A forklift's arm traverses 1,300 mm along a frame, guided by two parallel racks 503 mm apart, one above the other. Design the rack. The datum is the front face of its beam, which is 25 mm thick, 130 mm high, open behind but for two cheeks once the frame is out of the mast, and 1,550 mm long between end plates. The cheeks are welded to its back, 359 to 397 mm either side of the middle. The pinion has module 6, 20 teeth, a 20° pressure angle and a 50 mm face; its axis is 114.9 mm from the beam. About 0.9 mm of that distance is kept for packing, to set the mesh. With a load out to one side, each rack bears 27 kN along its length, in opposite directions, so the teeth of the two must stay in step. A worn rack is changed on site. 240 a year.

The pinion fixes the tooth form; what remains is to hold 27 kN and keep two racks in step. The rack is a sawn C45 bar, 50 x 60 x 1,540 mm, with 81 gaps milled along it and the teeth induction-hardened. The length leaves 5 mm at each end. The 60 mm height puts the pitch line 54 mm up, and with the packing that meets the pinion.

As a rough check, 27,000 / (50 x 6 x 0.48) gives about 190 MPa at the tooth root.

Thirteen M12 threads, 115 mm apart but for the two beside the cheeks, enter from the back, so the screws go in from behind the beam and the teeth stay whole. Those two are 335 mm from the middle, which leaves 13 mm between head and cheek; at 345 mm there would be only 3 mm, too little for the weld and a socket. The designers of the beam and the packing are asked to move their holes from 345 to 335 mm as well. The holes are 25 mm deep and stop 21.5 mm below the tooth roots. At 35 kN a screw and a friction of 0.12 they hold 55 kN. Two 8 mm dowels, 290 mm either side of the middle, keep the rack in place. With two round holes a new rack wouldn't go onto both: an m6 dowel in a reamed hole leaves under 0.01 mm for error in their 580 mm spacing. So one hole is a slot 8 mm wide and 9 mm long, along the rack and at the same end of both racks; the round one fixes the rack lengthwise and brings a new one back in step. The pinion keeps the rack from coming forward off its dowels, so these go in from behind and are ISO 8735, 8 x 30 mm, with an M5 internal thread to pull them out by; plain ISO 2338 dowels lack one.

CAD program (CadQuery, mm):

```python
"""Rack. With the forks sideways the two racks bear the load's moment, 27 kN each. Shims set the backlash, and dowels keep their teeth in line.

x runs along the rack from its middle, and z from its back toward the teeth; z = 0 lies 0.9 in front of the beam, on the packing.
"""

import math
import cadquery as cq

PRESSURE, BACKLASH = math.radians(20), 0.2  # all gears
DOWEL, DOWEL_OUT = (8, 30), 10  # ISO 8735 m6, with a thread to pull it out by, and how far it stands out of the piece that it is pressed into
RACK = (1540, 50, 60)
RACK_MODULE = 6
RACK_GAPS = 81


def pair(u):
    return (-u, u)


RACK_SCREW_X, RACK_DOWEL_X = [115 * k for k in range(-6, 7) if abs(k) != 3] + [*pair(335)], pair(290)  # at 335 a socket clears the cheeks' welds
DOWEL_SLOT = 9  # along the rack, so that a new one goes onto both dowels

long, wide, high = RACK
step, flank = math.pi * RACK_MODULE, math.tan(PRESSURE)
floor, top = step / 4 + BACKLASH / 2 - 1.25 * RACK_MODULE * flank, step / 4 + BACKLASH / 2 + RACK_MODULE * flank
root = high - 2.25 * RACK_MODULE

gap = (
    cq.Workplane("XZ", origin=(0, wide / 2, 0))
    .polyline([(top, high), (floor, root), (-floor, root), (-top, high)])
    .close()
    .extrude(wide)
    .edges("|Y and <Z")
    .fillet(0.6)
)
gaps = cq.Workplane("XY").rarray(step, 1, RACK_GAPS, 1).eachpoint(lambda place: gap.val().moved(place))

screws = cq.Workplane("XY").pushPoints([(x, 0) for x in RACK_SCREW_X]).circle(12 / 2).extrude(25)
dowel = cq.Workplane("XY").center(RACK_DOWEL_X[0], 0).circle(DOWEL[0] / 2).extrude(DOWEL_OUT + 6)
slot = cq.Workplane("XY").center(RACK_DOWEL_X[1], 0).slot2D(DOWEL_SLOT, DOWEL[0]).extrude(DOWEL_OUT + 6)

result = (
    cq.Workplane("XY")
    .box(long, wide, high, centered=(True, True, False))
    .cut(gaps)
    .cut(screws)
    .cut(dowel)
    .cut(slot)
)
```
